The long sides of a roller bed are open channels of folded sheet, lying with their openings outward. Each end needs a closure that ties both flanges to the web, so that a knock from a trolley or a sling doesn't bend them.

The channel, from the outer face of its web and the underside of its bed:
- Sheet 5 mm thick, inner bend radius 7 mm.
- Flanges reach 40 mm out from the web's outer face.
- Clear height between the flanges: 190 mm, from 5 to 195 mm.
- The closure goes in from the open side and finishes flush with the channel's end and with its flange tips.
- Folding may leave the channel slightly narrow.

Dry hall. 80 a year, used at either end and on either side.

This is a flat piece, laser-cut from the same 5 mm S235 as the channel, so both sides of the weld heat alike.

It is 40 mm wide, flush with the flange tips, and 189.6 mm high. The 0.4 mm of play lets it slip into a channel that folded slightly narrow; the weld fills the rest.

The two corners towards the web are cut off at 7 × 7 mm. A square corner would strike the 7 mm bend radius and hold the plate off the web. With the cut, the plate lies against web and flanges, and about 2 mm stays free at the bend.

The plate is symmetrical top to bottom, apart from that play, so one part serves all four ends. Three 11 mm holes stand in a row, 65 mm apart.

The model, in FreeCAD:

```python
"""Frame tab."""

import FreeCAD as App
import Part
from FreeCAD import Vector

CLEAR = {5: 5.5, 6: 6.6, 8: 9, 10: 11, 12: 13.5, 16: 17.5}
WELD_GAP = 0.2
BED_BOTTOM, BED_TOP, WEB_X, FLANGE_X, FRAME_T = 285, 485, 405, 450, 5
FRAME_SCREW_X, LONG_BEND = 432, 7  # the long pieces are folded with one radius
TAB_HOLE_PITCH = 65


def outline(y, corners):
    """A closed outline through corners (x, z)."""
    points = [Vector(x, y, z) for x, z in corners]
    return Part.Face(Part.makePolygon(points + points[:1]))


def holes(shape, spots, d):
    """Holes square to the plate: right through."""
    drills = [Part.makeCylinder(d / 2, 2 * FRAME_T, Vector(x, -FRAME_T, z), Vector(0, 1, 0)) for x, z in spots]
    return shape.cut(drills)


def channel_corners():
    """The room inside a side frame, clear of its bends: the corners along the web, from the top down."""
    web, top, bottom, relief = WEB_X + FRAME_T, BED_TOP - FRAME_T, BED_BOTTOM + FRAME_T + 2 * WELD_GAP, LONG_BEND
    return [(web + relief, top), (web, top - relief), (web, bottom + relief), (web + relief, bottom)]


def make_frame_tab():
    """Closes the end of a side frame. The web's outer face is x = 410, the underside of the bed z = 285, and the middle of the plate's thickness y = 0."""
    corners = channel_corners()
    profile = outline(-FRAME_T / 2, [*corners, (FLANGE_X, corners[-1][1]), (FLANGE_X, corners[0][1])])
    plate = profile.extrude(Vector(0, FRAME_T, 0))
    return holes(plate, [(FRAME_SCREW_X, (BED_TOP + BED_BOTTOM) / 2 + k * TAB_HOLE_PITCH) for k in (-1, 0, 1)], CLEAR[10])


result = make_frame_tab()
Part.show(result)
```
